- Turns the wave from a feed back into a parabolic bowl 564 mm across, over 4.9 to 6.4 GHz.
- Measure from its seat on the plastic support, z = 0, with z away from the bowl.
- The wave must seem to come from z = 23, the bowl's focus.
- Support: a flat roof 42.8 mm across, with six blind 1.8 mm holes at radius 17 for 2 mm pan-head screws (heads 3.6 x 1.5 mm). At its centre is a cup 22.8 mm wide and 28.5 mm deep, whose room may be used to match the feed. An O-ring, 27 mm across, lies in the roof.
- Shade at most 6% of the bowl's area.
- A radome may come as near as z = 35.
- Wind: 47 N. Rain and sun for ten years.
- 20,000 a year.

The reflecting back is a ringed profile, not a flat, and it must repeat from piece to piece. Die casting in A380 forms it directly at 20,000 a year, and powder coating protects it.

The disc is 124 mm across, which shades (124 / 564)² = 4.8% of the bowl. Two round ridges on the front have grooves behind them. The wall varies from 2 mm, on the inner flank of the first ridge, to 4 mm, because it shapes the reflecting face while the front stays smooth. The ridges stay under 13 mm high, well short of the radome.

A ring at the centre, 22 mm across, 7.5 mm long and 2 mm thick, enters the support's cup with 0.4 mm of room. It helps the match, which is to be tested with the profile.

The flat centre is 4 mm thick and seats on the roof and its O-ring. Recesses 2.2 mm deep sink the screw heads and leave 1.8 mm of metal under them.

CAD program (CadQuery, mm):

```python
"""Subreflector. z = 0 is its seat on the support; the back reflects, and its grooves lie under the ridges."""

from math import radians, tan
import cadquery as cq

DRAFT, ROOT_R = 2, 1
LEAN = tan(radians(DRAFT))
SUB_R = 62
SUB_SCREW_R = 17
SUB_SCREWS = 6
RECESS_D = 4.1
RIDGES = [(22, 0, 1), (27, 5.5, 5), (34.5, 1.5, 1), (42, 9, 6), (50, 2.5, 6), (57.5, 2.5, 10)]  # radius, height, rounding
SUB_GATE = (8, 2.2)  # a flat land on the edge where the gate is trimmed
EJECTOR_D, EJECTOR_DEPTH, EJECTOR_R, EJECTOR_TURN = 5, 0.2, 57, 15  # marks of the ejector pins
SUB_T, SUB_WALL, RECESS_DEPTH, SUB_HOLE_D = 4, 3.5, 2.2, 2.5
RIDGE_WALLS = (2.5, 3.5, 5, 4, SUB_WALL)  # along z at the corners, before rounding; they shape the reflecting face
MATCH_R, MATCH_H, MATCH_T = 11, 7.5, 2  # the matching ring


def outline(*corners):
    """A face through corners (x, y), or (x, y, radius) where it is rounded."""
    points = [cq.Vector(c[0], c[1], 0) for c in corners]
    face = cq.Sketch().face(cq.Wire.makePolygon(points, close=True))
    for x, y, radius in (c for c in corners if len(c) == 3):
        face = face.vertices(cq.selectors.NearestToPointSelector((x, y, 0))).fillet(radius).reset()
    return face


def turned(*corners):
    """A body of revolution about z, from corners (r, z)."""
    return cq.Workplane("XZ").placeSketch(outline(*corners)).revolve(360, (0, 0, 0), (0, 1, 0))


def gate_land(width, height):
    return cq.Workplane("XY").box(1.5, width, height, centered=(False, True, False)).translate((-1.5, 0, 0))


front = [(r, SUB_T + h, rounding) for r, h, rounding in RIDGES]
back = [(r, z - wall, 4) for (r, z, _), wall in zip(front[1:], RIDGE_WALLS)]
lean = MATCH_H * LEAN
ring = [(MATCH_R, 0, 0.4), (MATCH_R - lean, -MATCH_H, 0.5), (MATCH_R - lean - MATCH_T, -MATCH_H, 0.5), (MATCH_R - 3 * lean - MATCH_T, 0, ROOT_R), (0, 0)]
disc = turned((0, SUB_T), *front, (SUB_R - 0.2, SUB_T, 1), (SUB_R, SUB_T - SUB_WALL), (SUB_R - 1.5, SUB_T - SUB_WALL),
              *reversed(back), (RIDGES[0][0] - 0.3, 0, 2), *ring)
disc = disc.union(gate_land(*SUB_GATE).translate((SUB_R, 0, SUB_T - SUB_WALL)))

top = cq.Workplane("XY", origin=(0, 0, SUB_T))
disc = (
    disc.copyWorkplane(top)
    .polarArray(SUB_SCREW_R, 0, 360, SUB_SCREWS)
    .cboreHole(SUB_HOLE_D, RECESS_D, RECESS_DEPTH)
)
disc = (
    disc.copyWorkplane(top)
    .polarArray(SUB_SCREW_R, 180 / SUB_SCREWS, 360, 3)
    .circle(EJECTOR_D / 2)
    .cutBlind(-EJECTOR_DEPTH)
)
disc = (
    disc.copyWorkplane(cq.Workplane("XY", origin=(0, 0, front[-1][1] - EJECTOR_DEPTH)))
    .polarArray(EJECTOR_R, EJECTOR_TURN, 360, 4)
    .circle(EJECTOR_D / 2)
    .cutBlind(1)
)

result = disc
```
